- Closes the open side of a ratchet head and carries one end of its drive gear.
- Origin: gear axis; x runs toward the handle.
- The gear's hub is 24.85 mm in diameter and passes through. The ends of its teeth lie 3.15 mm below the head's outer face, and the cover may not stand proud of that face.
- Openings to close: a circle of 16 mm radius at the origin, one of 16.5 mm radius at (15, 0), and two 5 mm pawl sockets at (30, ±6).
- The head has metal out to 19 mm from the line between (0, 0) and (16, 0).
- Two M3 screws arrive from the far side at (11, ±14).
- Load: the hub pushes sideways with about 9.6 kN at full torque.
- Grease inside, brake dust outside.
- 20,000 a year.

A flat plate does all of this, so I fineblank it from soft-annealed C45 strip, drill and tap it, harden it and blacken it. At 3 mm thick it lies flush with the head and leaves the gear 0.15 mm of play at each end.

The outline is a slot shape of 17.95 mm radius with its centres 16 mm apart. That covers the gear's opening with a 2 mm ledge and just covers the pawl sockets, which reach 17.7 mm from the rear centre. The edge matters as well: it passes the hub's side load into the head, so the screws don't have to.

The bore is 25 mm, a running fit on the hub. Bearing pressure is 9,600 / (3 × 24.85) = 129 MPa. That counts on the fineblanking, which leaves bore and edge smooth through nearly the whole thickness; an ordinary punched bore is clean for only about 1 mm of the 3, and would see about 390 MPa. The two screw holes are threaded in the plate itself, so no nut or screw head shows on the socket side.

CAD program (CadQuery, mm):

```python
"""Cover."""

import cadquery as cq

HUB_BORE = 25
SCREW_AT = (11, 14)
SCREW_D = 3
COVER_T, COVER_R, COVER_SPAN, COVER_PLAY = 3, 18, 16, 0.05


def both_sides(point):
    return [point, (point[0], -point[1])]


width = 2 * (COVER_R - COVER_PLAY)
cover = (
    cq.Workplane("XY")
    .center(COVER_SPAN / 2, 0)
    .slot2D(COVER_SPAN + width, width)
    .extrude(COVER_T)
    .faces(">Z")
    .workplane(origin=(0, 0, 0))
    .hole(HUB_BORE)
    .pushPoints(both_sides(SCREW_AT))
    .hole(SCREW_D)
)

result = cover
```
